The base joint of a robot arm is driven by a toothed belt. Please design the driven pulley, which sits on the hollow input shaft of a strain wave reducer.

Take the shaft's lower end as zero and measure downward. The shaft is 54 mm in diameter with a 36 mm bore, and has six M4 threads on a 45 mm circle in its end. A cable tube of 34 mm, which doesn't spin with the shaft, passes through it and on through the pulley. The belt is HTD 5M, 15 mm wide, with its middle at 7.3 mm. The motor's pulley has 32 teeth and flanges, and the motor must turn 1.25 times as fast as this shaft. The motor's plate lies across the room below, at 23.5 mm; once unscrewed, it can be let down 10 mm with the motor. The cables and air hoses that run through the tube can be unplugged and freed at their lower ends, and the earth lead among them can be unscrewed from the base.

The joint peaks at 300 N m behind a ratio of 80, and the shaft turns at 4,000 rpm. The belt is endless and is changed with the pulley in place. 300 a year.

A ratio of 1.25 on 32 teeth gives 40 teeth and a pitch diameter of 63.7 mm. The peak is 300 / 80 = 3.75 N m, or 118 N at the belt, so aluminium is ample. I saw 6061 bar that is already toothed, which saves cutting teeth, and mill the rest in two set-ups.

A recess of 54 mm, 2 mm deep, centres the pulley on the shaft. About 2 mm of metal is left between it and the tooth roots. Below the recess a 16 mm web takes six M4 screws. The toothed length is 18 mm, so the 15 mm belt has more than 1 mm to spare at either edge. Screw heads end at 20 mm, 3.5 mm above the plate.

The bore is 36.4 mm, which leaves 1.2 mm round the tube. There are no flanges: the motor's pulley guides the belt, and a new one slides on here from below. It can't do so with the plate in place, for the gap under the pulley is 23.5 - 16 = 7.5 mm, and only 3.5 mm under the screw heads, while the belt is 15 mm wide and nearly 4 mm thick. So the plate is first let down 10 mm, which opens the gap to 17.5 mm, and to 13.5 mm under the heads, which the belt passes tipped on its side. The cables and hoses are unplugged and freed, and the earth lead is unscrewed, so that the belt can pass over them. The earth lead must be screwed back on before the arm is switched on.

The part in CadQuery (millimetres):

```python
"""J1 pulley."""

import math
import cadquery as cq

CLEAR = {2.5: 2.9, 3: 3.4, 4: 4.5, 5: 5.5, 6: 6.6, 8: 9, 10: 11}  # ISO 273, medium

# The reducer's input shaft
bore = 36
in_d = 54
in_pcd = 45
in_screw = 4
in_count = 6

# The belt's pitch and the driven pulley's teeth
pitch = 5
n2 = 40
TOOTH = {3: (0.381, 0.8, 1.28, 0.91, 15, 0.3), 5: (0.572, 1.1, 2.2, 1.6, 6, 0.48)}  # HTD: pitch line to the tips, to the belt's back; a groove's depth, root radius, flank angle, tip radius

recess, web = 2, 16
lead = 0.5


def toothed(blank):
    """The HTD profile: a round root, flanks that open, and rounded tips."""
    a = math.radians(flank)
    x, y = r - depth + root - root * math.sin(a), root * math.cos(a)
    mouth_x, mouth_y = x + depth * math.cos(a), y + depth * math.sin(a)
    groove = (
        cq.Workplane("XY", origin=(0, 0, -web))
        .moveTo(mouth_x, mouth_y)
        .lineTo(x, y)
        .threePointArc((r - depth, 0), (x, -y))
        .lineTo(mouth_x, -mouth_y)
        .close()
        .extrude(web + recess)
        .val()
    )
    grooves = cq.Workplane("XY").polarArray(0, 0, 360, n2).eachpoint(lambda loc: groove.moved(loc))
    return (
        blank.cut(grooves)
        .edges("|Z")
        .filter(lambda e: math.hypot(e.Center().x, e.Center().y) > r - 0.01)
        .fillet(tip)
    )


tip_line, _, depth, root, flank, tip = TOOTH[pitch]
r = n2 * pitch / math.tau - tip_line

# Recess, bore and screw holes. z = 0 is the lower end of the reducer's input shaft, and z looks up: what lies below is negative.
blank = (
    cq.Workplane("XY", origin=(0, 0, -web))
    .circle(r)
    .extrude(web + recess)
    .faces(">Z")
    .workplane()
    .cboreHole(bore + 0.4, in_d, recess)
    .faces(">Z")
    .edges(cq.selectors.RadiusNthSelector(0))
    .chamfer(lead)
    .faces(">Z")
    .workplane()
    .polarArray(in_pcd / 2, 0, 360, in_count)
    .hole(CLEAR[in_screw])
)

result = toothed(blank)
```
